The camera lift of an inspection robot has a steel ball screw inside an aluminium channel. This part caps the channel and steadies the screw's upper end. Datum: the screw's axis at the channel's end face; Y toward the channel's closed back, Z up.

1. Channel: X ±48, Y −22 to 45, with side walls 8 mm thick. Its end has M4 threads at X ±44, Y −14 and 6, and holes for 4 mm dowels at X ±44, Y −4.
2. Bearing: 26 mm outside, 8 mm wide, fixed on the screw at Z 3 to 11. Between bearings the channel is 927 mm long, and it warms by up to 20 K.
3. A cover strip, its back at Y −21.5, is held by two M3 screws at X ±8, Z 6.
4. A rubber buffer, 18 x 27 mm, sits underneath round the screw. The lift can push it with 540 N.
5. Free height: 20 mm. Indoor dust.
6. Needed: 150 a year.

Aluminium outgrows steel by about 12 millionths per kelvin. Over 927 mm and 20 K that is 0.22 mm. If the bearing were clamped here, the screw would be stretched, so its outer ring slides in a 26 mm bore. The bore's floor lies at Z 2, 1 mm below the bearing, and the bearing ends 1 mm below the top face.

The block is 12 mm thick, enough for the bearing and its float. I mill outline, bearing bore and dowel holes in one set-up, because the dowels decide whether the screw runs parallel to its guide. Four M4 screws hold it down. The buffer's 540 N acts at Y 0, nearer the rear pair: that is 189 N on each rear screw and 81 N on each front one, little for an M4.

A 21 mm hole lets the screw through and leaves a ledge for the buffer. The strip's M3 threads are 6 mm deep in the front face, and stop short of the bearing bore. The outline follows the channel, with its rear corners cut off.

CAD program (CadQuery, mm):

```python
"""Top block. Caps the channel on two dowels, and holds the screw's floating 6000 bearing and the strip's upper end."""

import cadquery as cq

SCREW_Y = 78
SPINE_X = 48
SPINE_Y = (56, 123)
TOP_DOWELS = [(44, 74), (-44, 74)]
SPINE_END_SCREWS = [(x, y) for x in (44, -44) for y in (64, 84)]
TOP_BLOCK_T = 12
TOP_BEARING_AT, TOP_FLOAT = 3, 1          # the screw's shoulder over the channel's end; the room its bearing has to slide each way as the channel grows
STRIP_Y = 55
STRIP_T = 1.5
STRIP_SCREW_X = 8

PITCH = {3: 0.5, 4: 0.7, 5: 0.8, 6: 1, 8: 1.25}
CLEARANCE = {3: 3.4, 4: 4.5, 5: 5.5, 6: 6.6, 8: 9}
LEAD_IN = 0.5

STRIP_SEAT = STRIP_Y + STRIP_T - SCREW_Y

back = SPINE_Y[1] - SCREW_Y
half = [(SPINE_X - 9, back), (SPINE_X, back - 13), (SPINE_X, STRIP_SEAT)]
block = (
    cq.Workplane("XY")
    .polyline(half + [(-x, y) for x, y in reversed(half)])
    .close()
    .extrude(TOP_BLOCK_T)
    .edges("|Z")
    .fillet(3)
)

# A fitting bore with its lead-in.
block = (
    block.faces(">Z")
    .workplane(origin=(0, 0, 0))
    .cboreHole(21, 26, TOP_BLOCK_T - TOP_BEARING_AT + TOP_FLOAT)
    .faces(">Z")
    .edges(cq.selectors.RadiusNthSelector(-1))
    .chamfer(LEAD_IN)
)

block = (
    block.faces(">Z")
    .workplane(origin=(0, -SCREW_Y, 0))
    .pushPoints(SPINE_END_SCREWS)
    .hole(CLEARANCE[4])
    .faces(">Z")
    .workplane(origin=(0, -SCREW_Y, 0))
    .pushPoints(TOP_DOWELS)
    .hole(4)
)

# A blind thread, drilled three pitches deeper.
block = (
    block.copyWorkplane(cq.Workplane("XZ", origin=(0, STRIP_SEAT, TOP_BLOCK_T / 2)))
    .pushPoints([(s * STRIP_SCREW_X, 0) for s in (1, -1)])
    .cboreHole(3 - PITCH[3], 3, 6, depth=6 + 3 * PITCH[3])
)

result = block
```
